- One pin is to serve all three hinges of a box: two at the back of the lid and one for the hasp. 600 a year.
- Each hinge has three knuckles and is 40 mm long over the outer two.
- Bores are 3.1 mm in cast knuckles and 3.2 mm in curled ones.
- The outer knuckles are at least 5.6 mm across.
- Worst load: 100 N across the pin at the hasp, whose middle knuckle is 9.2 mm long with 0.2 mm of play at each side.
- Turned by hand a few times a day at most, indoors, without regular oiling.
- It must not work its way out, and it goes in after the knuckles are put together.

Two sections share the 100 N in shear: 100 / (2 × 7.1 mm²) = 7 MPa. Bending counts for more. The hasp's knuckle spreads the load over 9.2 mm, and the outer knuckles hold the pin 9.6 mm apart: 50 N × (4.8 − 2.3) mm = 125 N·mm, and 125 / 2.65 mm³ = 47 MPa. C260 yields at about 100 MPa even when annealed. So 3 mm is ample, and it runs with 0.1 to 0.2 mm of play in the bores.

The pin is C260 brass wire, sawn to length. It is soft enough to be riveted cold and won't rust in a dry bearing.

Both ends are peened once the pin is in. The heads are 4.4 mm across and 1 mm high, with 40 mm between them. They overlap the largest bore by 0.6 mm all round and stay inside the 5.6 mm knuckles. A bought pin with one ready head would save a blow of the hammer but would look different at its two ends.

CAD program (CadQuery, mm):

```python
"""Hinge pin."""

import cadquery as cq

STRAP_W = 40
HINGE_PIN = 3
PEEN_D = 4.4
PEEN_H = 1

end, r = STRAP_W / 2, HINGE_PIN / 2

result = (
    cq.Workplane("XZ")
    .moveTo(0, end + PEEN_H)
    .lineTo(r, end + PEEN_H)
    .sagittaArc((PEEN_D / 2, end), 0.2)
    .lineTo(r, end)
    .lineTo(r, -end)
    .lineTo(PEEN_D / 2, -end)
    .sagittaArc((r, -end - PEEN_H), 0.2)
    .lineTo(0, -end - PEEN_H)
    .close()
    .revolve(360, (0, 0), (0, 1))
)
```
